A closed high-voltage supply needs a cover that technicians handle and wipe with diluted isopropanol, with nothing standing proud to catch a cloth. It rests on an earthed case's flat metal rim of 144 x 222 mm with 6 mm corner radii, which has four M4 threads at 127 x 205 mm about the same centre. Its underside also holds down the roller of an interlock switch, 7 mm left of centre and 21 mm toward the front, against a spring force of a few newtons; 300 covers are made a year.

A flat plate does the whole job: it closes the rim and gives the switch roller a plain surface at a known height. I laser cut it from 5052-H32 to the rim's own outline, so no ledge is left at the joint, and powder coat it with the four countersinks masked. The screws then seat on bare metal and bond the cover to the earthed case; coated cones could leave it live if a high-voltage lead came loose against it.

The screw heads settle the thickness. An M4 countersunk head needs a 9 mm cone, which goes 2.2 mm deep before it meets the 4.5 mm clearance hole. In 4 mm plate 1.8 mm stays under the head; 3 mm plate would keep only 0.8 mm.

The upper edge is milled to a 3 mm radius for hands and cloths, leaving 1 mm of upright edge above the rim. The switch's few newtons need no ribs on a plate this thick.

CAD program (CadQuery, mm):

```python
"""Lid."""

import cadquery as cq

WIDTH = 144
CORNER_R = 6
DEPTH = 222
M4 = 4
M4_CLEAR = 4.5
SINK = 2.24  # ISO 10642 head, in thread diameters
LID_T, LID_EDGE_R = 4, 3
LID_INSET = 8.5


def corners(dx, dy, y=0):
    return [(i * dx / 2, y + j * dy / 2) for i, j in ((-1, -1), (1, -1), (1, 1), (-1, 1))]


LID_HOLES = corners(WIDTH - 2 * LID_INSET, DEPTH - 2 * LID_INSET)

lid = (
    cq.Workplane("XY")
    .box(WIDTH, DEPTH, LID_T, centered=(True, True, False))
    .edges("|Z")
    .fillet(CORNER_R)
    .faces(">Z")
    .edges()
    .fillet(LID_EDGE_R)
    .faces(">Z")
    .workplane(origin=(0, 0, LID_T))
    .pushPoints(LID_HOLES)
    .cskHole(M4_CLEAR, SINK * M4, 90)
)

result = lid
```
